In hand snips for oily steel sheet up to 1.2 mm thick, this lower blade carries the jaws' adjustable bolt; take the bolt axis as origin, x toward the handles and z from the shear plane into this blade. The bolt has an 8.46 mm plain shank to z = 3, a 1 mm neck, then an M8 × 1 thread to z = 14, must be able to go 0.5 mm deeper as the faces wear, and is locked by a 4 mm thick nut, 13 mm across flats; a 4.9 mm pin at (49.6, −20.5) joins the tail to a handle channel 8 mm wide inside, centred on z = 0. The opposing edge, convex to R200, runs from (−47.7, 5.8) to (−12.3, 4.3) when open and meets this one at 17 to 20° while the jaws close by 19.7°; the pin carries up to 1,600 N and the jaw 4,000 N at 20 mm from the bolt, for 30,000 tools a year.

The blade is both a cutter and the bolt's nut, so it needs a hard edge and a tough thread. O1 tool steel is drop forged and tempered tough, and then only the edge is induction hardened.

The bore is 8.5 mm wide for 4.5 mm: 3 mm for the shank, 1 mm for the neck and 0.5 mm for wear. The M8 × 1 thread follows. A 15 mm pad raises the back to 9 mm, which gives 4.5 mm of thread and a flat seat for the nut's corners.

The 35 mm edge is crowned to R200. Edges crossing at up to 20° push the sheet out unless friction exceeds 0.18, which oil does not give, so 38 teeth of 0.8 mm pitch and 0.2 mm depth grip it. Behind a ground land about 2 mm wide the jaw falls away, and the offcut can curl past.

The tail steps to a 7.4 mm tongue centred on the shear plane. The ground faces end in round run-outs.

The part in FreeCAD (millimetres):

```python
"""Lower blade."""

import FreeCAD as App
import Part
from FreeCAD import Vector
from math import atan2, cos, degrees, dist, radians, sin, sqrt, tan

PIVOT = (23.5, 0)  # handle rivet
OPEN = 17
PIN = (31, 12)  # tail pin, along and across its handle
PIN_HOLE = 5
HANDLE_PLACE = App.Placement(Vector(*PIVOT), App.Rotation(Vector(0, 0, 1), OPEN))
TAIL_X, TAIL_Y, _ = HANDLE_PLACE.multVec(Vector(*PIN))
BLADE_T, TONGUE_T = 7.5, 7.4
DRAFT, STOCK, EDGE_R = 8, 1.1, 1  # of the forging
CROWN_R, RUN_OUT = 200, 3  # the edges are convex, to keep their angle to each other, and run out straight in the throat
WEDGE = 75  # between flank and shear face
LAND_W, RIB_SLOPE = 2, 0.7  # the lower jaw falls away from a narrow land, which is forged as a rib
TOOTH_PITCH, TOOTH_DEPTH, TOOTH_ANGLE, TEETH = 0.8, 0.2, 82, 38  # the lower edge's serration runs out in the flank
STEP_ANGLE, STEP_FOOT, STEP_SLOPE = -56, 14.5, 40  # the tail steps through the shear plane
RELIEF_AT, RELIEF_R, RELIEF_DEPTH = 12, 4, 0.1  # the ground face runs out in a round relief, which blends into the step
THROAT_R = 2.5  # each jaw's flank is ground for its length from the tip, and runs out in a round throat, which blends into the boss
RAMP_FROM, RAMP_TO, RAMP_R = 5.5, 23, 20  # the back falls to the tongue
SEAT_X, SEAT_Y, SEAT_ANGLE, SEAT_R = 8.1, -11.4, -36.5, 6  # seat for the handle's wall
FLOOR_R = 0.5  # round the seat's floor
PAD_D, PAD_TOP = 15, 9  # on the lower blade's back, for the nut
TAIL = [(2, -17.4, 30), (20, -25, 50), (55.6, -26.7, 5.8), (55.6, -14.5, 5.8), (15.8, -13.5, 10),
        (10.2, -3, 15), (9.5, 5, 8), (0, 11.5, 8), (-7, 5, 5)]
LOWER = dict(tip=(-42.7, 20.4), throat=(-12, 2.6), flank=35.9, root=(-13.2, 3.6, 2.2), fullness=(2, 2, 4, 0.6), crest=0.4, jaw=[
    (0, 1.6, 0.3, 1.1, 2.3), (3, 4.4, 0.3, 1.9, 3.6), (8, 8.5, 0.3, 3.3, 5.3), (14, 11.6, 0.3, 4.4, 6.6), (21, 13.8, 0.3, 4.9, 7.3),
    (29, 15.5, 0.3, 4.4, 7.8), (37, 16.6, 0.3, 3.3, 7.9), (45, 16.2, 0.3, 3, 7.1), (52, 9.8, 0.3, 3, 5.5)])
BOLT_HOLE = 8.5
PILOT, TAKE_UP = 3, 0.5  # the plain shank runs on into the lower blade, and can be screwed further as the faces wear
THREAD = 8
PITCH = 1
PILOT_BORE = PILOT + PITCH + TAKE_UP


def polar(radius, angle):
    return radius * cos(radians(angle)), radius * sin(radians(angle))


def rounded(corners, z=0, inset=0):
    """An outline at a height from corners (x, y, radius). An anticlockwise one can be inset."""
    points = [Vector(x, y, z) for x, y, _ in corners]
    bends = []
    for i, (_, _, radius) in enumerate(corners):
        before = (points[i] - points[i - 1]).normalize()
        after = (points[(i + 1) % len(points)] - points[i]).normalize()
        if before.cross(after).z < 0:
            radius = -radius
        left, right = Vector(-before.y, before.x, 0), Vector(-after.y, after.x, 0)
        centre = points[i] + (left + right) * (radius / (1 + left.dot(right)))
        middle = (left + right).normalize()
        bends.append([centre - side * (radius - inset) for side in (left, middle, right)])

    edges = []
    for i, (start, middle, end) in enumerate(bends):
        edges.append(Part.LineSegment(bends[i - 1][2], start).toShape())
        if corners[i][2]:
            edges.append(Part.Arc(start, middle, end).toShape())
    return Part.Wire(edges)


def upright(wire):
    """Stands an outline up, its y becomes z."""
    return wire.rotated(Vector(), Vector(1, 0, 0), 90)


def conic(start, corner, end, weight):
    """A conic arc whose end tangents meet in the corner."""
    curve = Part.BezierCurve()
    curve.setPoles([Vector(*start), Vector(*corner), Vector(*end)])
    curve.setWeight(2, weight)
    return curve.toShape()


def section(x, y0, y1, z0, parting, z1, fullness, lean, crest, land):
    """Four conic quarters across x, widest at the parting. Fullness 0.7 is an ellipse, 4 nearly square. Below, a rib of stock runs from y0 to land."""
    top = (y0 + crest * (y1 - y0), z1)
    below = [(land - RIB_SLOPE, -STOCK), (land, z0)]
    rib = Part.LineSegment(*[Vector(x, *point) for point in below]).toShape()
    quarters = []
    for y, way, (end, z), weight in zip((y0, y1, y0, y1), (1, -1, 1, -1), [top, top, *below], fullness):
        inset = min(abs(z - parting) * tan(radians(lean)), abs(end - y) / 2)
        quarters.append(conic((x, y, parting), (x, y + way * inset, z), (x, end, z), weight))
    top0, top1, below0, below1 = quarters
    return Part.Wire([rib, below1, top1, top0, below0])


def turned(corners):
    """A round piece from its half section: r, z, corner radius."""
    return Part.Face(upright(rounded(corners))).revolve(Vector(), Vector(0, 0, 1), 360)


def above(z):
    """The space above a height."""
    return Part.makeBox(200, 200, 50, Vector(-100, -100, z))


def slanted(wire, amount, way):
    """A prism that runs both ways from its outline."""
    return Part.Face(wire).translated(way * -amount).extrude(way * (2 * amount))


def on_step(shape):
    """Turns a shape square to the step, x towards the tail."""
    return shape.rotated(Vector(), Vector(0, 0, 1), STEP_ANGLE)


def on_edge(blade, shape):
    """Places a shape with its origin at the tip, x along the cutting edge."""
    (x0, y0), (x1, y1) = blade["tip"], blade["throat"]
    return shape.rotated(Vector(), Vector(0, 0, 1), degrees(atan2(y1 - y0, x1 - x0))).translated(Vector(x0, y0, 0))


def edge_point(blade, x, inset=0):
    """A point of the crowned edge, in the edge's plane."""
    half = dist(blade["tip"], blade["throat"]) / 2
    return x, sqrt(CROWN_R ** 2 - half ** 2) - sqrt(CROWN_R ** 2 - (x - half) ** 2) + inset


def rise(angle):
    """The way up a face that stands on the edge at this angle."""
    return Vector(0, *polar(1, angle))


def throat_centre(blade):
    """The centre of the round throat, in the edge's plane."""
    _, y = edge_point(blade, dist(blade["tip"], blade["throat"]) - RUN_OUT, RELIEF_DEPTH - THROAT_R)
    return blade["flank"], y


def serration():
    return [edge_point(LOWER, 1 + k * TOOTH_PITCH / 2, k % 2 * TOOTH_DEPTH) for k in range(2 * TEETH + 1)]


def jaw_section(blade, x, width, low, parting, high):
    edge = edge_point(blade, x)[1]
    land = edge + min(LAND_W, 0.7 * width)
    return section(x, edge - STOCK - parting * tan(radians(DRAFT)), width, low, parting, high, blade["fullness"], DRAFT, blade["crest"], land)


def forging(blade):
    """A blade as it leaves the dies, with stock on shear face, edge and tongue."""
    parting, tongue, far = blade["jaw"][-1][3], TONGUE_T / 2 + STOCK, 60
    outline = [blade["root"], *TAIL]
    upper, lower = [
        Part.makeLoft([
            rounded(outline, parting),
            rounded(outline, parting + height, abs(height) * tan(radians(DRAFT))),
        ], True, True)
        for height in (BLADE_T + STOCK - parting, -(tongue + parting))
    ]
    back = [(-far, BLADE_T, 0), (RAMP_FROM, BLADE_T, RAMP_R), (RAMP_TO, tongue, RAMP_R), (far, tongue, 0), (far, far, 0), (-far, far, 0)]
    body = upper.fuse(lower).cut(slanted(upright(rounded(back)), far, Vector(0, 1, 0)))
    rim = [
        edge
        for face in body.Faces if min(v.Z for v in face.Vertexes) < parting + 0.5
        for edge in face.Edges if min(v.Z for v in edge.Vertexes) > parting + 0.5
    ]
    body = body.makeFillet(EDGE_R, rim)

    x, y = polar(far, -STEP_SLOPE)
    step = Part.makePolygon([
        Vector(STEP_FOOT, 0, -STOCK),
        Vector(STEP_FOOT - far, 0, -STOCK),
        Vector(STEP_FOOT - far, 0, -STOCK - far),
        Vector(STEP_FOOT + x, 0, -STOCK + y),
        Vector(STEP_FOOT, 0, -STOCK),
    ])
    step = on_step(slanted(step, far, Vector(0, 1, 0)))
    jaw = Part.makeLoft([jaw_section(blade, *row) for row in blade["jaw"]], True, False, False, 8)
    body = body.cut(step).fuse(on_edge(blade, jaw)).cut(above(BLADE_T))

    top = PAD_TOP + STOCK
    pad = turned([(0, top, 0), (PAD_D / 2, top, EDGE_R), (PAD_D / 2 + (top - tongue) * tan(radians(DRAFT)), tongue, 0), (0, tongue, 0)])
    return body.fuse(pad).removeSplitter()


def machined_blade(blade, hole):
    far, length = 70, dist(blade["tip"], blade["throat"])
    shear_face = on_step(Part.makeBox(far, 2 * far, 2 * STOCK, Vector(RELIEF_AT - far, -far, -2 * STOCK)))
    relief = on_step(Part.makeCylinder(RELIEF_R, 2 * far, Vector(RELIEF_AT, -far, RELIEF_DEPTH - RELIEF_R), Vector(0, 1, 0)))

    x, y = polar(far, SEAT_ANGLE)
    outline = [(SEAT_X, far, 0), (SEAT_X, SEAT_Y, SEAT_R), (SEAT_X + x, SEAT_Y + y, 0), (SEAT_X + x, far, 0)]
    seat = Part.Face(rounded(outline, TONGUE_T / 2)).extrude(Vector(0, 0, BLADE_T))
    floor = min(seat.Faces, key=lambda f: f.CenterOfMass.z)
    seat = seat.makeFillet(FLOOR_R, floor.Edges)

    # flank and throat
    end_x, end_y = edge_point(blade, length - RUN_OUT)
    throat_x, throat_y = throat_centre(blade)
    start, end = Vector(*edge_point(blade, -3)), Vector(end_x, end_y, 0)
    throat_start = Vector(throat_x - sqrt(THROAT_R ** 2 - (end_y - throat_y) ** 2), end_y, 0)
    throat_end = Vector(throat_x, throat_y - THROAT_R, 0)
    flank = Part.Wire([
        Part.Arc(start, Vector(*edge_point(blade, length / 2)), end).toShape(),
        Part.LineSegment(end, throat_start).toShape(),
        Part.Arc(throat_start, Vector(throat_x + THROAT_R, throat_y, 0), throat_end).toShape(),
        Part.LineSegment(throat_end, Vector(throat_x, -6, 0)).toShape(),
        Part.LineSegment(Vector(throat_x, -6, 0), Vector(-3, -6, 0)).toShape(),
        Part.LineSegment(Vector(-3, -6, 0), start).toShape(),
    ])

    return (
        forging(blade)
        .cut(shear_face)
        .cut(relief)
        .common(above(-TONGUE_T / 2))
        .cut(seat)
        .cut(on_edge(blade, slanted(flank, 10, rise(WEDGE))))
        .cut(Part.makeCylinder(hole / 2, 2 * far, Vector(0, 0, -far)))
        .cut(Part.makeCylinder(PIN_HOLE / 2, 2 * far, Vector(TAIL_X, -TAIL_Y, -far)))
    )


teeth = serration()
points = [(teeth[0][0], -3), (teeth[-1][0], -3), *reversed(teeth)]
gaps = Part.makePolygon([Vector(x, y, 0) for x, y in [*points, points[0]]])

result = (
    machined_blade(LOWER, THREAD)
    .cut(above(PAD_TOP))
    .cut(Part.makeCylinder(BOLT_HOLE / 2, 2 * PILOT_BORE, Vector(0, 0, -PILOT_BORE)))
    .cut(on_edge(LOWER, slanted(gaps, 3, rise(TOOTH_ANGLE))))
    .removeSplitter()
)
Part.show(result)
```
